Design the tube in which an electric cylinder's piston slides. The piston's guide bands suit an 80 mm bore. End pieces are 95 mm square, with 81 mm spigots 5 mm long and M8 screws on a 72 mm square that enter by 19 mm. Between the end faces lie, in order: spigot 5, buffer 25, spare 5, piston stack 55, stroke 300, spare 5, buffer 20 and cap nose 15 mm. Two magnetic switches, with 4.9 mm necks and 6.2 mm shoulders, must be adjustable along the outside. From the rear face, an M6 grease nipple is needed at 63 mm and an M10 × 1 breather at 20 mm. A runaway leg can load the front end with 17 kN. The yearly quantity is 120, for dry indoor use.

The stack adds up to 430 mm, which is the length. One constant section can hold bore, screw ports and switch slots, so I saw the barrel from 6063-T6 cylinder extrusion. The slots then cost no machining.

The bore is honed to 80 H8 for the guide bands. Each end is faced and gets an 81 H7 register, 7 mm deep and true to the bore, so that the end pieces centre on the piston's track and the 5 mm spigots don't bottom.

Each face has two T-slots with a 5.2 mm mouth, 6.5 mm inside and 5.5 mm deep. They lie 14 mm off the middle, where 3.4 mm of wall remains to the bore and 2.9 mm to the registers.

The ports run the full length at tapping size and are threaded M8 for 24 mm at each end. A 17 kN stop puts 4.3 kN on each screw. Nipple and breather enter through the middle of one face, between its slots. Clear anodising finishes it.

The part in FreeCAD (millimetres):

```python
"""Barrel."""

import FreeCAD as App
import Part
from FreeCAD import Vector

SPARE = 5
TAIL_THROAT = 36
TAIL_T = 12
TIE_L = 190
MOTOR_FLANGE_T = 12
HOUSING_L = 87
CARRIER_L = 36
BARREL_W, BARREL_R, BARREL_L, BARREL_BORE, PORT_SQUARE, PORT_TAP_L = 95, 10, 430, 80, 72, 24  # the ports lie on the square of ISO 15552, size 80, but are M8 where that standard has M10
REGISTER_D, REGISTER_L, REGISTER_H = 81, 7, 5  # bored in each end of the barrel, and the spigot in it
GROOVES = ((14, 5.2, 5.5), (28, 2, 1))  # from the middle of a face, wide, deep
T_SLOT_W, T_SLOT_LIP = 6.5, 1.5  # the inner grooves are T-slots for cylinder switches
REAR_BUFFER = (64, 38, 25)
STRIKER_T = 9
NUT_FLANGE_T = 10
GREASE_GROOVE = (74, 6, 6)
BREATHER_D = 10
BREATHER_Z = 20
CHAMFER = 0.5
TIE_Z = TAIL_THROAT + TAIL_T
MOTOR_Z = TIE_Z + TIE_L + MOTOR_FLANGE_T
CARRIER_Z = MOTOR_Z + HOUSING_L
BARREL_Z = CARRIER_Z + CARRIER_L
NUT_HOME = BARREL_Z + REGISTER_H + REAR_BUFFER[2] + SPARE + STRIKER_T
PISTON_HOME = NUT_HOME + NUT_FLANGE_T
GREASE_Z = GREASE_GROOVE[1] + GREASE_GROOVE[2] / 2
NIPPLE_Z = PISTON_HOME + GREASE_Z - BARREL_Z  # over the piston's grease groove when the leg is parked
METRIC = {4: (0.7, 3.3, 4.5), 5: (0.8, 4.2, 5.5), 6: (1, 5, 6.6), 8: (1.25, 6.8, 9), 10: (1.5, 8.5, 11)}


def square(side):
    return [(sx * side / 2, sy * side / 2) for sx, sy in ((1, 1), (-1, 1), (-1, -1), (1, -1))]


def half_section(points):
    """The face of a turned piece, from (diameter, z) points."""
    corners = [Vector(d / 2, 0, z) for d, z in points]
    return Part.Face(Part.makePolygon(corners + corners[:1]))


def barrel_outline():
    """Corners of the extrusion as (x, y): four like faces, each with two T-slots and two fine lines."""
    half, face = BARREL_W / 2, []
    (slot, mouth, deep), (line, line_w, line_deep) = GROOVES
    t_slot, fine = [(0, mouth), (T_SLOT_LIP, mouth), (T_SLOT_LIP, T_SLOT_W), (deep, T_SLOT_W)], [(0, line_w), (line_deep, line_w)]  # depth, width
    for place, steps in ((-line, fine), (-slot, t_slot), (slot, t_slot), (line, fine)):
        face += [(half - depth, place - wide / 2) for depth, wide in steps] + [(half - depth, place + wide / 2) for depth, wide in steps[::-1]]
    face.append((half, half))
    return [(c * x - s * y, s * x + c * y) for c, s in ((1, 0), (0, 1), (-1, 0), (0, -1)) for x, y in face]


profile = [Vector(x, y, 0) for x, y in barrel_outline()]
barrel = Part.Face(Part.makePolygon(profile + profile[:1])).extrude(Vector(0, 0, BARREL_L))
corner_edges = [
    e for e in barrel.Edges
    if abs(abs(e.CenterOfMass.x) - BARREL_W / 2) < 1e-4 and abs(abs(e.CenterOfMass.y) - BARREL_W / 2) < 1e-4
]
barrel = barrel.makeFillet(BARREL_R, corner_edges)

# the bore with a register in each end
register = [(0, 0), (REGISTER_D + 2 * CHAMFER, 0), (REGISTER_D, CHAMFER), (REGISTER_D, REGISTER_L), (BARREL_BORE, REGISTER_L + CHAMFER)]
bore = half_section(register + [(d, BARREL_L - z) for d, z in register[::-1]])
barrel = barrel.cut(bore.revolve(Vector(0, 0, 0), Vector(0, 0, 1), 360))

# the ports, tapped from both ends
for x, y in square(PORT_SQUARE):
    barrel = barrel.cut(Part.makeCylinder(METRIC[8][1] / 2, BARREL_L, Vector(x, y, 0)))
    for z in (0, BARREL_L - PORT_TAP_L):
        barrel = barrel.cut(Part.makeCylinder(8 / 2, PORT_TAP_L, Vector(x, y, z)))

for z, size in ((NIPPLE_Z, 6), (BREATHER_Z, BREATHER_D)):
    barrel = barrel.cut(Part.makeCylinder(size / 2, BARREL_W / 4, Vector(0, -BARREL_W / 2, z), Vector(0, 1, 0)))

result = barrel
Part.show(result)
```
